Needed: a spacer that holds a hose hanger out in front of an upright plate on a robot's tool, 100 a year.

- The upright is 100 mm wide and 10 mm thick, and its top edge is 20 mm above the screw line. Two M6 screws come through it from behind, 36 mm apart on a level line.
- The hanger is an 8 mm plate whose back must stand 90 mm in front of the upright. Two M6 screws come through it from the front, 26 mm apart on the same line.
- The hoses pull with up to 50 N in any direction at a point 160 mm in front of the upright and 94 mm above the screw line.
- The hanger must not turn or droop. The setting is indoors, with some spatter.

A solid block is the simplest thing that is stiff both ways. It is sawn from 60 × 40 mm flat bar in 6061-T6, and only its two ends are faced, to a length of 90 mm.

Both screws at each end lie on one level line, so a pull that tilts the hanger down is held by the block's height. The hoses act 196 mm from the block's lower rear edge, about which it would tip, measured straight. At worst that gives 50 N × 196 mm = 9.8 N m, and over the 20 mm from the screws to the lower edge 490 N, shared by two M6 screws. The 40 mm height also ends flush with the upright's top. The 60 mm width leaves 12 mm of metal outside the rear screws' centres.

The threads are blind, 12 mm deep at the back and 14 at the front, so the two sets never meet. The block is tumbled and anodised black.

The model, in FreeCAD:

```python
"""Mast beam.

y points up and z forward; the origin lies 430 below the screw line and 30 behind the upright's front face, midway across it.
"""

import math
import FreeCAD as App
import Part
from FreeCAD import Vector

PITCH = {3: 0.5, 4: 0.7, 5: 0.8, 6: 1, 8: 1.25, 10: 1.5, 12: 1.75, 16: 2, 24: 3}
ADAPTER_THICK = 20
MAST_THICK = 10
BEAM, BEAM_Y, BEAM_SCREWS = (60, 40, 90), 430, 36
HANGER = (84, 8)


def on(direction, level, points):
    """Places at a z level whose own z points along the direction."""
    turn = App.Rotation(Vector(0, 0, 1), direction)
    return [App.Placement(Vector(x, y, level), turn) for x, y in points]


def polar(radius, angle, centre=(0, 0)):
    return centre[0] + radius * math.cos(math.radians(angle)), centre[1] + radius * math.sin(math.radians(angle))


def ring(pcd, count, start=0, centre=(0, 0)):
    return [polar(pcd / 2, start + 360 * k / count, centre) for k in range(count)]


def screws(d, grip, spots, bite=1.3):
    """The shortest stock screws that reach bite diameters into the thread.

    Each spot lies under a head, with z toward the head; returns the mouths, diameter and depth of the tapped holes.
    """
    length = next(n for n in (6, 8, 10, 12, 16, 20, 25, 30, 35, 40, 45, 50, 55, 60, 65, 70, 80, 90, 100) if n >= grip + bite * d)
    depth = math.ceil(length - grip + 1.5 * PITCH[d])
    mouths = [spot * App.Placement(Vector(0, 0, -grip), App.Rotation()) for spot in spots]
    return mouths, d, depth


MAST_FRONT = ADAPTER_THICK + MAST_THICK
HANGER_Z = MAST_FRONT + BEAM[2]
HANGER_FRONT = HANGER_Z + HANGER[1]
BEAM_REAR = screws(6, MAST_THICK, on(Vector(0, 0, -1), ADAPTER_THICK, ring(BEAM_SCREWS, 2, 0, (0, BEAM_Y))))
BEAM_FRONT = screws(6, HANGER[1], on(Vector(0, 0, 1), HANGER_FRONT, ring(BEAM_SCREWS - 10, 2, 0, (0, BEAM_Y))), 2)


def spun(profile):
    """A solid of revolution about z from (diameter, level) corners."""
    points = [Vector(d / 2, 0, z) for d, z in profile]
    face = Part.Face(Part.makePolygon(points + points[:1]))
    return face.revolve(Vector(0, 0, 0), Vector(0, 0, 1), 360)


def tap_drill(d):
    return round(d - PITCH[d] + 0.01, 1)


def threaded(spots, d, depth):
    """Blind tapped holes; the drill goes two pitches further."""
    core, end = tap_drill(d), depth + 2 * PITCH[d]
    hole = spun([(0, 0), (d, 0), (d, -depth), (core, -depth), (core, -end), (0, -end - 0.18 * core)])
    return [hole.transformed(spot.toMatrix()) for spot in spots]


beam = Part.makeBox(*BEAM, Vector(-BEAM[0] / 2, BEAM_Y - BEAM[1] / 2, MAST_FRONT))
beam = beam.cut(threaded(*BEAM_REAR) + threaded(*BEAM_FRONT))

result = beam
Part.show(result)
```
